An acoustic beacon has to stand upright on an underwater vehicle's deck rail. The origin is an M4 thread in the rail's floor. The rail's channel is open over 28 mm, its edges are 10 mm high, and a 6 mm spacer crosses it 13 mm aft, centred 4 mm up. The beacon's body is 40 mm across and 46.5 mm tall, with an M3 thread in its front, 26.5 mm above its base. The head on top must see over guards that reach 66 mm above the origin. Seen from the front, a 3 mm cable leaves the base 10 mm left and 12 mm ahead of the centre. It runs to a 15 mm inline connector, which is soldered on once the cable is threaded, and should be held upright, 17 mm right and 39 mm ahead. Beacon and head weigh 175 g and get 50 g knocks in sea water. 1,000 a year.

The beacon must be lifted, and the channel leaves little width for a foot. I mould a cup on a hollow stem, in PA6-GF30, which doesn't corrode on the rail.

The stem is 19 to 20 mm thick and clears the spacer by 0.4 mm. One M4 screw holds it from inside the cup. A knock of 0.175 x 50 x 9.81 = 86 N acts about 55 mm above the stem's weakest section, just over its floor, and bends it to 10 MPa. The cup's floor, 2.5 mm thick, is bent harder where it meets the stem: 86 N on a lever of 35 mm makes 3,000 N mm, and as a ring plate it then sees 30 to 40 MPa. Wet PA6-GF30 breaks at about 100 MPa, but the corner under the floor is drawn sharp, and must get a 1 mm radius before the part is made.

The cup's floor carries the beacon 25.5 mm up, so the head starts at 72 mm, 6 mm above the guards. The bore is 40.2 mm at the bottom and opens upward for draft. An outer skirt, 63 mm across, hangs from the rim. Under a closed rim it would trap up to 36 cm³ of air, about 37 g of lift, half of which is gone at 10 m depth. So the rim has two 4 mm vent holes between the walls, left and right on a 51 mm circle. They let the air out as the vehicle goes into the water, all but 0.3 cm³ between the ribs at the beacon's screw. The beacon's M3 screw passes through both walls, between two ribs that keep it from squeezing them together.

A 7 mm hole lets the cable out. A slotted ring on the skirt grips the connector, which is pushed in from above.

The part in CadQuery (millimetres):

```python
"""Beacon holder. The brief's origin, on the rail's floor, is at (0, 0, 174) here; x points right as seen from the front, y aft, z up."""

import math
import cadquery as cq

SIDES = (1, -1)
DECK_RAIL_Z = 170
DECK_RAIL_FLOOR = 4
DECK = DECK_RAIL_Z + DECK_RAIL_FLOOR
BEACON_Y = 305
BEACON_R = 20
HOLDER_R = 31
HOLDER_Z = (197, 238)
BEACON_SCREW_Z = 226
HOLDER_FLAT = (12, HOLDER_R + 0.6)  # width of the strip down its front, and how far that stands out
INLINE, BEACON_TAIL = (17, 266), (-10, -12)


def peg(x, y, root, tip, r, draft=1.0):
    """An upright cone of radius r at its tip, which widens toward its root."""
    high = abs(tip - root)
    cone = cq.Solid.makeCone(
        r + high * math.tan(math.radians(draft)), r, high,
        cq.Vector(x, y, root), cq.Vector(0, 0, math.copysign(1, tip - root)),
    )
    return cq.Workplane(obj=cone)


def slab(x, y, width, length, root, tip, draft=1.0):
    """An upright block of that size at its tip, which widens toward its root."""
    grow = abs(tip - root) * math.tan(math.radians(draft))
    return (
        cq.Workplane("XY", origin=(x, y, root))
        .rect(width + 2 * grow, length + 2 * grow)
        .workplane(offset=tip - root)
        .rect(width, length)
        .loft(ruled=True)
    )


HOLDER_WALL, HOLDER_FLOOR = 2.5, 3.8
drilled = True

(low, top), w, r = HOLDER_Z, HOLDER_WALL, BEACON_R + 0.1
x, y = INLINE[0], INLINE[1] - BEACON_Y

holder = (
    cq.Workplane("XZ")
    .polyline([
        (2.2, DECK), (9.5, DECK), (10, low), (r + w, low), (r + w + 0.5, top - w), (HOLDER_R - w - 0.2, top - w), (HOLDER_R - w + 0.5, low),
        (HOLDER_R + 0.5, low), (HOLDER_R - 0.2, top - 1), (HOLDER_R - 1.2, top), (r + 0.5, top), (r, low + w), (7.6, low + w), (7.1, DECK + HOLDER_FLOOR), (2.2, DECK + HOLDER_FLOOR),
    ])
    .close()
    .revolve(360, (0, 0, 0), (0, 1, 0))
)

inside = peg(0, 0, low - 1, top, HOLDER_R - 1.5)
inline = peg(x, y, low, low + 12, 9.7).union(slab(x - 3, y + 9, 3, 9, low, low + 11))
flat = slab(0, 1.2 - HOLDER_FLAT[1], HOLDER_FLAT[0], 2.4, low, top - 1, draft=0.5)
holder = holder.union(inline.cut(inside)).union(flat.cut(inside))
for s in SIDES:
    holder = holder.union(slab(s * 3, -(r + HOLDER_R) / 2, 1.4, 8, top - 1, BEACON_SCREW_Z - 4))  # the screw clamps through these ribs

tail = cq.Workplane("XY", origin=(*BEACON_TAIL, low)).circle(7 / 2).extrude(w)
holder = (
    holder
    .cut(peg(x, y, low + 13, low - 1, 7.42, 0.5))
    .cut(slab(x + 8, y, 8, 4, low + 13, low - 1))
    .cut(tail)
)

# vents for the air between the walls
vents = (
    cq.Workplane("XY", origin=(0, 0, top - w - 1))
    .pushPoints([(s * (r + HOLDER_R) / 2, 0) for s in SIDES])
    .circle(4 / 2)
    .extrude(w + 2)
)
holder = holder.cut(vents)

if drilled:
    holder = holder.cut(cq.Workplane("XZ", origin=(0, 0, BEACON_SCREW_Z)).circle(3.4 / 2).extrude(40))

result = holder
```
